Each of the drone's four control surfaces has a servo in a closed bay. The lid carries the servo and comes out with it.

Datum: the servo's output axis, which runs along x; y aft, z away from the lid.

- Servo: 35 × 30 × 10, occupying x = -39 to -4, y = -7 to 23, z = ±5. Its two ears lie at x = -13 to -11, with 2.4 holes at y = -10 and 26, z = 0.
- Servo arm: 2 thick at x = 0, 17 long, pointing out through the lid and swinging 25° each way. These places are the port side's. The starboard side takes the same lid turned end for end about y = 8, so there the arm stands at y = 16 in the lid's own axes.
- Bay: opening at least 56.6 × 50.6, centred on x = -18, y = 8. The lid's inner face seats at z = -5, on a rim with four 1.7 pilot holes, 49 × 42 apart. Inside the rim 43 × 43 is free.
- Load: 1 N m from a stalled servo, 59 N at the arm's end.

Outside surface, rain and sun. 160 a year.

Plate and servo mount in one piece means one thing to unscrew, so I sinter it in PA12 and paint it all over.

The plate is 56 × 50 with 4 mm corners, at least 0.3 clear of the opening all round, and 1.3 thick. The servo lies on it, so the plate itself bends little. Four 2.4 holes match the rim's pilots.

Two posts of 7 × 5.4 rise behind the ears to z = 3. Each has a 1.7 hole along x for a 2.2 tapping screw, which bites 4.5 into the nylon. A stalled servo pushes each post sideways with about 30 N, 5 above the plate: 150 / 34 = 4.4 MPa, plus 28 N of push or pull from the torque. Nylon takes that easily.

The arm leaves through a slot 3.6 wide, 0.8 clear on each side, and 34 long. With its own width the arm sweeps about 7 each way, about y = 0 to port and y = 16 to starboard, so one lid for both sides needs about 30. The slot stays narrow to keep rain out.

CAD program (build123d, mm):

```python
"""Servo lid. Carries a servo on two posts, and closes its bay from below."""

from build123d import *

PILOT = 1.7  # hole for a 2.2 tapping screw
CLEAR = {2: 2.2, 2.2: 2.4, 2.5: 2.9, 3: 3.4, 4: 4.5}  # clearance holes
SERVO = (35, 30, 10)
SERVO_MID = 8
SERVO_EARS = 36
EAR_X = -13
LID = (56, 50)
LID_X = -18
LID_T = 1.3
LID_SCREWS = (49, 42)
LID_SLOT = (3.6, 34)
POST = (7, 5.4)


def rod(start, end, d):
    return Solid.make_cylinder(d / 2, (Vector(end) - Vector(start)).length, Plane(start, z_dir=Vector(end) - Vector(start)))


def block(x, y, z):
    return Solid.make_box(x[1] - x[0], y[1] - y[0], z[1] - z[0], Plane((x[0], y[0], z[0])))


LID_Z = -SERVO[2] / 2
LID_HOLES = [(LID_X + sx * LID_SCREWS[0] / 2, SERVO_MID + sy * LID_SCREWS[1] / 2) for sx in (-1, 1) for sy in (-1, 1)]
EAR_YS = [SERVO_MID + way * SERVO_EARS / 2 for way in (-1, 1)]

with BuildPart() as lid:
    with BuildSketch(Plane.XY.offset(LID_Z)):
        with Locations((LID_X, SERVO_MID)):
            RectangleRounded(*LID, 4)
        with Locations(*LID_HOLES):
            Circle(CLEAR[2.2] / 2, mode=Mode.SUBTRACT)
        with Locations((0, SERVO_MID)):
            Rectangle(*LID_SLOT, mode=Mode.SUBTRACT)
    extrude(amount=-LID_T)
    for y in EAR_YS:
        add(block((EAR_X - POST[0], EAR_X), (y - POST[1] / 2, y + POST[1] / 2), (LID_Z, 3)))
        add(rod((EAR_X - POST[0], y, 0), (EAR_X, y, 0), PILOT), mode=Mode.SUBTRACT)

result = lid.part
```
